A pair of upright plates, 234 mm apart between their middles, carries the seat of a treatment chair on two parallel lifting links. Take the lower link's 20 mm shaft as datum. The upper link's 20 mm shaft lies 80 mm behind it and 88 mm above. The seat's tilt hinge, a 12 mm pin, lies 189 mm behind and 147 mm above. A 40 mm square cross tube, turned by 32° to face the tilt actuator, is welded between the plates, centred 68 mm behind and 6 mm above.

At worst the pair bears 8 kN at the upper shaft, 6 kN at the lower and 4 kN at the hinge. On the upper link, the top of a sheet cover ends in a 12 mm slit in line with each plate. A cable tie needs an 8 mm hole 24 mm behind the datum and 23 mm above it. Yearly need: 2,000 plates.

All the loads lie in the plate's own plane, so flat structural steel, laser-cut, does the job. With 6 mm thickness the upper shaft presses on its hole with 4,000/(20 x 6) = 33 MPa and the hinge pin with 2,000/(12 x 6) = 28 MPa. It would leave 3 mm each side in the cover's slit, but never enters it: with the seat right down, the plate's edge is still 21 mm beyond the end of the cover's top.

The outline is a belt drawn round the points that matter. Radii of 24 mm at the lower shaft, 38 mm at the upper and 17 mm at the hinge leave 14, 28 and 11 mm of steel round the holes. Round the cross tube the radius is 38 mm; the tube's rounded corners reach 27 mm, so there is room for a weld all round whatever its angle. The lower edge between tube and hinge is hollowed to a 32 mm radius.

Shaft and hinge holes are reamed after the tube is welded in, through both plates, so that the shafts run square. The program draws them finished; the laser cuts them 1 mm smaller, and a core drill opens them to 0.3 mm under size for the reamer. The same plate serves both sides.

CAD program (OpenSCAD, mm):

```openscad
// Carrier plate, in the chair's coordinates with the links raised to 37 degrees: x runs forward, z up from the floor.
//
// The datum, the lower link's shaft, is at x = 229, z = 461.

$fn = 96;

CROSS_TUBE = [40, 40, 2];
PLATE = 6;
CLIP_HOLE = 8;
SHAFT = 20;
HINGE_PIN = 12;
TILT_CLOSED = 210;
LUG_HIGH = 28;
LINK = 600;
LINK_ANGLE = 37;

// Points are [x, z].
LOWER_PIVOT = [-250, 100];
UPPER_PIVOT = [-330, 188];
LINK_REACH = [cos(LINK_ANGLE), sin(LINK_ANGLE)] * LINK;
LOWER_END = LOWER_PIVOT + LINK_REACH;
UPPER_END = UPPER_PIVOT + LINK_REACH;
CARRIER_CLIP = [205, 484];
SEAT_Z = 672;
SEAT_TUBES_X = [-25, 380];
TILT_PIVOT = [40, 608];
TILT_TIP = [SEAT_TUBES_X[1], SEAT_Z - CROSS_TUBE[1] - LUG_HIGH];
TILT_SLOPE = 32;
TILT_AXIS = [cos(TILT_SLOPE), sin(TILT_SLOPE)];
CARRIER_TUBE = TILT_TIP - TILT_AXIS * (TILT_CLOSED + LUG_HIGH + CROSS_TUBE[1] / 2);

// Direction of the belt's straight run from circle a to circle b.
function way(a, b) =
    atan2(b[1] - a[1], b[0] - a[0])
    - asin((b[2] - a[2]) / norm([b[0] - a[0], b[1] - a[1]]));

// The belt's arc on circle b, between the runs from a and to c.
function bend(a, b, c) =
    let (
        start = way(a, b),
        side = sign(b[2]),
        turn = side * ((side * (way(b, c) - start) + 720) % 360),
        steps = ceil($fn * abs(turn) / 360)
    )
    [for (i = [0 : steps])
        let (w = start + turn * i / steps)
        [b[0] + b[2] * sin(w), b[1] - b[2] * cos(w)]];

// The belt that runs anticlockwise round circles [x, z, radius]; a negative radius is a hollow.
module outline(nodes) {
    n = len(nodes);
    polygon([for (i = [0 : n - 1])
        each bend(nodes[(i + n - 1) % n], nodes[i], nodes[(i + 1) % n])]);
}

// A flat plate that stands in XZ; holes are [x, z, diameter].
module plate(thick, nodes, holes) {
    rotate([90, 0, 0])
        linear_extrude(height = thick, center = true)
            difference() {
                outline(nodes);
                for (h = holes)
                    translate([h[0], h[1]])
                        circle(d = h[2]);
            }
}

plate(
    PLATE,
    [
        concat(LOWER_END, 24),
        concat(UPPER_END, 38),
        concat(TILT_PIVOT, 17),
        [95, 512, -32],
        concat(CARRIER_TUBE, 38)
    ],
    [
        concat(LOWER_END, SHAFT),
        concat(UPPER_END, SHAFT),
        concat(TILT_PIVOT, HINGE_PIN),
        concat(CARRIER_CLIP, CLIP_HOLE)
    ]
);
```
